Nearly every pivot of a teaching robot's arm shows a bearing seat, a bush and a screw head. This trim piece tidies that up. Heights are from the wall's face.

- Seat to cover: 19.7 mm across; at the shoulder shaft only the bush is to be covered.
- Bush: a 13.05 mm spigot from 0.5 to 2.2 mm, above a shoulder on which the trim rests. The trim turns with the bush, so it must stay off the wall.
- Screw: M8 countersunk, 90°, head 15.8 mm, top at 4.8 mm. It must clamp the bush alone and stay reachable.
- Neighbours: a 20 mm disc centred 25 mm away, and a servo 6.9 mm above the wall; on some walls a second such pivot, also 25 mm away, with the same trim. At the wrist the trim sits in a recess 25 mm across, with the hub 5.8 mm from the wall.
- No load; it must hold by itself when the screw is out.
- 1,800 a year.

A ring does it. At 24 mm across it overlaps the seat by 2 mm all round and passes the neighbouring disc by 3 mm, a second cap by 1 mm and the side of the wrist's recess by 0.5 mm, so it can't grow much. It starts 0.5 mm off the wall, so it can turn, and ends at 4.8 mm, flush with the screw's head, 2.1 mm below the servo and 1 mm short of the hub.

The 13.0 mm bore grips the spigot with 0.05 mm of press, which holds the cap when the screw is taken out. Above the spigot the bore opens into a countersink, set 0.15 mm deeper than the head needs. The screw therefore bears on the bush and never on the cap.

I print it in PETG, face down, and ream the bore, since a print is not true enough for so light a press. The outer edge is rounded and cut by eighteen grooves, which leave ribs.

CAD program (CadQuery, mm):

```python
"""Cap. Trim only: it is pressed on its bush, and the screw's head clears it."""

import cadquery as cq

M8 = 8
M8_HEAD = 15.8
M8_HEAD_HEIGHT = 4.65
CAP_D, CAP_HEIGHT, CAP_RIBS, CAP_LIFT = 24, 4.8, 18, 0.5  # the screw's head lies flush with it
CAP_BORE = 13
CAP_RELIEF = 0.15
BUSH_CHAMFER = 0.3
PIVOT_SCREW = 20


def pivot_countersink(bore, relief=0):
    """For the M8 countersunk head, whose top lies flush with the cap."""
    rim, cone = M8_HEAD / 2 + 0.3, CAP_HEIGHT - M8_HEAD_HEIGHT - M8 / 2 - relief
    return (
        cq.Workplane("XZ")
        .polyline([
            (0, CAP_HEIGHT),
            (rim, CAP_HEIGHT),
            (rim, cone + rim),
            (bore / 2, cone + bore / 2),
            (bore / 2, -PIVOT_SCREW),
            (0, -PIVOT_SCREW),
        ])
        .close()
        .revolve(360, (0, 0, 0), (0, 1, 0))
    )


r, flat, rim = CAP_D / 2, CAP_D / 2 - 2.6, 1.6
cap = (
    cq.Workplane("XZ")
    .moveTo(flat, CAP_HEIGHT)
    .lineTo(0, CAP_HEIGHT)
    .lineTo(0, CAP_LIFT)
    .lineTo(r, CAP_LIFT)
    .lineTo(r, rim)
    .radiusArc((flat, CAP_HEIGHT), -4)
    .close()
    .revolve(360, (0, 0, 0), (0, 1, 0))
)

groove = (
    cq.Workplane(cq.Plane((r - 0.2, 0, rim + 1), (0, 1, 0), (-2.6, 0, CAP_HEIGHT - rim)))
    .workplane(offset=-2)
    .circle(1.7 / 2)
    .extrude(7)
)
for k in range(CAP_RIBS):
    cap = cap.cut(groove.rotate((0, 0, 0), (0, 0, 1), 360 * (k + 0.5) / CAP_RIBS))

cap = cap.cut(pivot_countersink(CAP_BORE, CAP_RELIEF))
cap = cap.faces("<Z").edges(cq.selectors.RadiusNthSelector(0)).chamfer(BUSH_CHAMFER)

result = cap
```
